The landing skids of our drone kit are thin-walled laminate tubes, 12 mm outside and 10 mm inside, with bare sawn ends. We want those ends closed, so that they don't cut hands, scratch floors or scoop up mud.

Measured back from the tube's end, a foam sleeve 22 mm across stops at 11 mm; everything nearer the end is free. Flat ground lies 11 mm from the tube's axis, and the foam should go on taking the landing.

There is no landing load on this part, only knocks and being dragged through grass. It must stay on through that. A student fits it by thumb, with no glue, and pulls it off again to change the sleeve. It stays outdoors in sun and rain. Four go on each drone, 4,000 a year.

Fitted by thumb and kept on without glue means something that stretches, so the cap is moulded in TPE, which is also kind to floors.

It covers the free 11 mm of tube and reaches 4 mm beyond the end. At 16 mm across, it stays 3 mm off flat ground and leaves the landing to the foam.

The bore is 11.8 mm, slightly tight on the 12 mm tube. Two rings inside, 3 and 7 mm from the tube's end, stand 0.3 mm higher and bite a little more. They are low and round, so the soft moulding can be pulled off its core over them.

The side wall is about 2.1 mm. The closed end would be twice that, so a 1.5 mm deep hollow inside evens it out and leaves about 2 mm under the shallow dimple at the tip. The outer edge is rounded by 4.5 mm to slide through grass, and a chamfer at the mouth helps it start on the tube.

CAD program (build123d, mm):

```python
"""Skid cap. The skid's end lies at the origin, and the cap is open toward -Z."""

from build123d import *

DRAFT = 1
LEAD_IN = 0.5
TUBE_WALL = 1
SKID_D = 12
CAP_D, CAP_LENGTH, CAP_END, CAP_R = 16, 15, 4, 4.5
CAP_DIMPLE_D, CAP_DIMPLE_DEPTH = 5, 0.5
CAP_BORE, CAP_HOLLOW = 11.8, 1.5  # stretched over the skid; the hollow keeps the dome's wall even
CAP_RINGS, CAP_RING, CAP_RING_R = (3, 7), 0.3, 0.6  # grip rings: places from the skid's end, height, radius
CENTRED_ON_BASE = (Align.CENTER, Align.CENTER, Align.MIN)

with BuildPart() as cap:
    with BuildSketch(Plane.XY.offset(CAP_END - CAP_LENGTH)):
        Circle(CAP_D / 2)
    extrude(amount=CAP_LENGTH, taper=DRAFT / 2)
    fillet(cap.edges().sort_by(Axis.Z)[-1], CAP_R)
    with Locations((0, 0, CAP_END - CAP_DIMPLE_DEPTH)):
        Cone(CAP_DIMPLE_D / 2 - CAP_DIMPLE_DEPTH, CAP_DIMPLE_D / 2, CAP_DIMPLE_DEPTH, align=CENTRED_ON_BASE, mode=Mode.SUBTRACT)
    Cylinder(CAP_BORE / 2, CAP_LENGTH, align=(Align.CENTER, Align.CENTER, Align.MAX), mode=Mode.SUBTRACT)
    chamfer(cap.faces().sort_by(Axis.Z)[0].inner_wires()[0].edges(), LEAD_IN)
    Cone(SKID_D / 2 - TUBE_WALL, SKID_D / 2 - TUBE_WALL - CAP_HOLLOW, CAP_HOLLOW, align=CENTRED_ON_BASE, mode=Mode.SUBTRACT)
    with Locations([(0, 0, -z) for z in CAP_RINGS]):
        Torus(CAP_BORE / 2 - CAP_RING + CAP_RING_R, CAP_RING_R)

result = cap.part
```
